The palm side of a small artificial hand needs a cover over its frame and drives. Take z from the wrist toward the fingers, y out of the palm and x toward the thumb. The wrist ends at z = 25. The frame's face lies at y = 1 mm, with a rib up to 3.8 mm, and offers two M2 threads, 3 mm deep, at (x, z) = (-14, 58) and (17.5, 81.2). A screw of the middle finger's mount ends flush with that face at (14, 82.8). The back cover meets this one at y = -8. Four finger mounts, 14 mm wide, leave at the top. The thumb's root needs an opening 33 mm wide from z = 30 to 72, turned 35 degrees from the palm's normal toward the thumb. A 2 mm rubber pad is bonded on at y = 5.5. Gripped objects press on the palm with up to 152 N. The hand may be 85 mm wide. The cover is seen and handled every day; 150 are needed yearly.

A rounded shell with an angled opening, needed 150 times a year, is printed in PA12 and then sanded and painted. The wall is 1.8 mm, thinned to 1.2 mm at the end below the knuckles.

Behind the rubber pad the floor is 4.1 mm thick, with its inner face at y = 1.4, so that it rests on the frame after 0.4 mm. A floor of 1.3 mm would lie 0.4 mm above the frame's rib, but the rib lies only under a narrow strip beside the thumb's opening. Behind nearly all of the pad the frame's face would be 3.2 mm away, and the floor spans some 20 mm from the lower post to the end wall. A bar that puts all 152 N across the pad's 18 mm there bends the floor with 152 x 20 / 8 = 380 N mm. In 1.3 mm that is 75 MPa, and printed PA12 yields at about 45 MPa; in 4.1 mm it is 7.5 MPa. Only the strip over the rib stays 1.3 mm thick, and the thick floor keeps at least 0.5 mm clear of the rib's sides. Pockets leave 1 mm over the ends of the mounts' screws, which may stand slightly proud of the frame. Two 7 mm posts stand on the frame. Each leaves 2.2 mm of nylon under its screw head, so an M2 x 5 screw engages 2.8 mm of thread.

At the seam the wall is halved over part of each side and laps the back cover by 2 mm, which keeps the edges in line. The mounts' windows are 0.25 mm wider on each side. Small ribs, 0.5 mm high, give grip at the heel and at the index finger's edge.

The part in CadQuery (millimetres):

```python
"""Palm cover."""

import math
import cadquery as cq

HAND_ROWS = [(25.1, -24, 24, -24, 24, 2), (29.5, -28.8, 27, -24.8, 21.5, 2.4), (36, -31.5, 30.5, -25.5, 16.5, (2.7, 3)),
             (46, -33, 34.5, -26.2, 10.5, (2.8, 4)), (58, -34.5, 36.3, -26.5, 7, (3, 4.5)), (75, -35, 37, -26, 6.5, (3.2, 4.5)),
             (86, -34.5, 37.5, -25, 6, (3.6, 4.5)), (95, -33, 38.3, -23.5, 2.5, 4), (101, -30, 37.3, -19, -4, 4)]
THUMB_HEADING = 165
COVER_WALL = 1.8
COVER_SEAM = -8
COVER_LAP = 2
PALM_LID = 11.5
LID_WALL = 1.2
LAP_Z = (58, 77)
PALM_SCREW_SEAT = 3.2
SHIELD_X = 8  # beyond this the covers rise to guard the index knuckle
PALM_PAD = [(-25, 54, 4), (-8, 54, 3), (-7, 72, 8), (6, 77, 6), (26, 78, 2), (26, 86, 3), (0, 82, 20), (-25, 76, 4)]
PALM_PAD_Y = 5.5
PALM_REST_Y = 1.4  # inner face of the thick floor behind the pad, just over the frame
PALM_REST = [(-26, 54), (-14, 54), (-11, 57.5), (-11, 65.5), (-4, 65.5), (-4, 72.5), (27, 72.5), (27, 92), (-26, 92)]  # clear of the frame's rib
EDGE_RIB, EDGE_RIB_PITCH = (10, 1.6, 0.5), 4
EDGE_RIBS = [((-26.5, -1.2, 50), 7, 30), ((30, -1.5, 77), 3, 0)]  # on the heel's and the index finger's edge: first rib, count, slant
PALM_SCREWS = [(-14, 58), (17.5, 81.2)]
CHASSIS_Y = -2
CHASSIS_THICK = 3
CHASSIS_FACE = CHASSIS_Y + CHASSIS_THICK
FINGERS = [("index", 6, 102), ("middle", 2, 101), ("ring", -2, 97), ("little", -6, 93.5)]  # fan angle, height
FAN_APEX, FAN_X, KNUCKLE_Y = -150, 1, -15.5
MOUNT_WIDTH = 14
DRIVE_Y = 8
BARREL_HALF = 5.5
BARREL_TOP = -10
MOUNT_WINDOW_Y = (-2.75, DRIVE_Y + BARREL_HALF + 0.25)  # where a mount passes through the covers
MOUNT_SCREWS = [(4.9, -18), (-4.9, -28)]
SWING_AT = (12, 8, 47)
THUMB_WINDOW, THUMB_WINDOW_TURN = [(-19.5, -17.2, 13), (13.8, -17.2, 6), (10.5, 24.3, 11), (-23.3, 25, 4.5)], 20


def polar(radius, angle):
    return radius * math.cos(math.radians(angle)), radius * math.sin(math.radians(angle))


KNUCKLES = [cq.Location((FAN_X + (z - FAN_APEX) * math.tan(math.radians(fan)), KNUCKLE_Y, z), (0, 1, 0), fan) for _, fan, z in FINGERS]
WISHBONE = cq.Location(SWING_AT, (0, 0, 1), THUMB_HEADING)


def point(frame, x=0, y=0, z=0):
    return tuple(round(v, 4) for v in (frame * cq.Location((x, y, z))).toTuple()[0])


def at_y(y):
    return cq.Workplane("XZ", origin=(0, y, 0))  # (x, z), along -Y


def outline(corners):
    """A polygon of corners (u, v, radius)."""
    wire = cq.Wire.makePolygon([c[:2] for c in corners], close=True)
    for u, v, radius in corners:
        corner = min(wire.Vertices(), key=lambda p: math.dist(p.toTuple(), (u, v, 0)))
        wire = wire.fillet2D(radius, [corner])
    return wire


def block(x, y, z):
    """A box between pairs of coordinates."""
    return cq.Workplane().box(x[1] - x[0], y[1] - y[0], z[1] - z[0], centered=False).translate((x[0], y[0], z[0]))


def even(rows, count):
    """Rows at even steps, on curves that pass through the given ones and never overshoot them."""
    steps = [math.hypot(b[0] - a[0], max(abs(v - u) for u, v in zip(a[1:5], b[1:5]))) for a, b in zip(rows, rows[1:])]
    rates = [[(v - u) / h for u, v in zip(a, b)] for a, b, h in zip(rows, rows[1:], steps)]
    slopes = [rates[0], *([2 * p * q / (p + q) if p * q > 0 else 0 for p, q in zip(a, b)] for a, b in zip(rates, rates[1:])), rates[-1]]
    out = []
    for i in range(count):
        s, k = i * sum(steps) / (count - 1), 0
        while k < len(steps) - 1 and s > steps[k]:
            s, k = s - steps[k], k + 1
        t, h = s / steps[k], steps[k]
        out.append([(1 + 2 * t) * (1 - t) ** 2 * a + t * (1 - t) ** 2 * h * p + t * t * (3 - 2 * t) * b + t * t * (t - 1) * h * q
                    for a, b, p, q in zip(rows[k], rows[k + 1], slopes[k], slopes[k + 1])])
    return out


def section(z, x0, x1, y0, y1, back, front, count=24, seam=90):
    """A closed curve at height z; fullness 2 is an ellipse, 4 nearly square."""
    points = []
    for k in range(count):
        c, s = polar(1, seam + 360 * k / count)
        n = front if s > 0 else back
        reach = (abs(c) ** n + abs(s) ** n) ** (-1 / n)
        points.append(cq.Vector((x0 + x1 + (x1 - x0) * reach * c) / 2, (y0 + y1 + (y1 - y0) * reach * s) / 2, z))
    return cq.Wire.assembleEdges([cq.Edge.makeSpline(points, periodic=True, parameters=list(range(count + 1)))])


def skin(rows, grow=0.0, count=14, past=(0, 0)):
    """A smooth solid through rows (z, x0, x1, y0, y1, fullness), grown all round, its ends moved out by past."""
    rows = even([(*r[:5], *(r[5] if isinstance(r[5], tuple) else (r[5], r[5]))) for r in rows], count)
    wires = []
    for k, row in enumerate(rows):
        a, b = rows[max(k - 1, 0)], rows[min(k + 1, count - 1)]
        sides = [row[i] + grow * (-1) ** i * math.hypot(1, (b[i] - a[i]) / (b[0] - a[0])) for i in range(1, 5)]
        z = row[0] - past[0] * (k == 0) + past[1] * (k == count - 1)
        wires.append(section(z, *sides, *row[5:]))
    return cq.Workplane(obj=cq.Solid.makeLoft(wires))


ACROSS = 60  # reaches past both sides of the hand


def hand_skin(grow=0.0, past=0):
    return skin(HAND_ROWS, grow, 20, past=(past, past))


def under_knuckles(drop, shield=False):
    """All that lies so far below the four knuckles."""
    steps = [point(k, x, 0, -drop)[::2] for k in KNUCKLES for x in (MOUNT_WIDTH / 2 + 0.4, -MOUNT_WIDTH / 2 - 0.4)]
    if shield:
        steps[:1] = [point(KNUCKLES[0], SHIELD_X, 0, z)[::2] for z in (10, -drop)]
    corners = [(45, 0), (45, steps[0][1]), *steps, (-45, steps[-1][1]), (-45, 0)]
    return at_y(0).polyline(corners).close().extrude(ACROSS, both=True)


def cover_room(drop):
    return hand_skin(-COVER_WALL, 1).intersect(under_knuckles(drop + LID_WALL).translate((LID_WALL, 0, 0)))


def seam_side(play):
    """All on the back's side of the covers' lapped seam."""
    return (
        hand_skin(play - COVER_WALL / 2, 2)
        .intersect(block((-ACROSS, ACROSS), (-ACROSS, COVER_SEAM + COVER_LAP + play), (LAP_Z[0] - play, LAP_Z[1] + play)))
        .union(block((-ACROSS, ACROSS), (-ACROSS, COVER_SEAM + play), (0, 2 * ACROSS)))
    )


def thumb_window():
    window = at_y(12).placeSketch(cq.Sketch().face(outline(THUMB_WINDOW))).extrude(35)
    return window.val().moved(WISHBONE * cq.Location((0, 0, 0), (0, 0, 1), -THUMB_WINDOW_TURN))


room = (
    cover_room(PALM_LID)
    .cut(block((-27, 28), (PALM_PAD_Y - 1.3, 12), (52, 90)))
    .cut(at_y(PALM_REST_Y).polyline(PALM_REST).close().extrude(PALM_REST_Y - PALM_PAD_Y))
    .cut(at_y(CHASSIS_FACE).pushPoints(PALM_SCREWS).circle(7 / 2).extrude(-20))
)

cover = hand_skin()
rib_skin = hand_skin(EDGE_RIB[2])
for (x, y, z), count, slant in EDGE_RIBS:
    ribs = (
        cq.Workplane("YZ", origin=(x, 0, 0))
        .pushPoints([(y, z + k * EDGE_RIB_PITCH) for k in range(count)])
        .slot2D(*EDGE_RIB[:2], slant)
        .extrude(math.copysign(20, x))
    )
    cover = cover.union(ribs.intersect(rib_skin))

cover = cover.intersect(under_knuckles(PALM_LID, True)).cut(room).cut(seam_side(0.1))

half = MOUNT_WIDTH / 2 + 0.25
mount_window = block((-half, half), MOUNT_WINDOW_Y, (BARREL_TOP - 5, BARREL_TOP + 5)).val()
for k in KNUCKLES:
    cover = cover.cut(mount_window.moved(k))

pad = cq.Sketch().face(outline(PALM_PAD).offset2D(0.3)[0])
screw_tips = [point(k, x, 0, z)[::2] for k in KNUCKLES for x, z in MOUNT_SCREWS]
cover = (
    cover.cut(thumb_window())
    .cut(at_y(PALM_PAD_Y).placeSketch(pad).extrude(-10))
    .cut(at_y(CHASSIS_FACE).pushPoints(PALM_SCREWS).circle(2.4 / 2).extrude(-20))
    .cut(at_y(PALM_SCREW_SEAT).pushPoints(PALM_SCREWS).circle(4.4 / 2).extrude(-20))
    .cut(at_y(CHASSIS_FACE).pushPoints(screw_tips).circle(2.8 / 2).extrude(-1))  # clears the mount screws' tips
)

result = cover
```
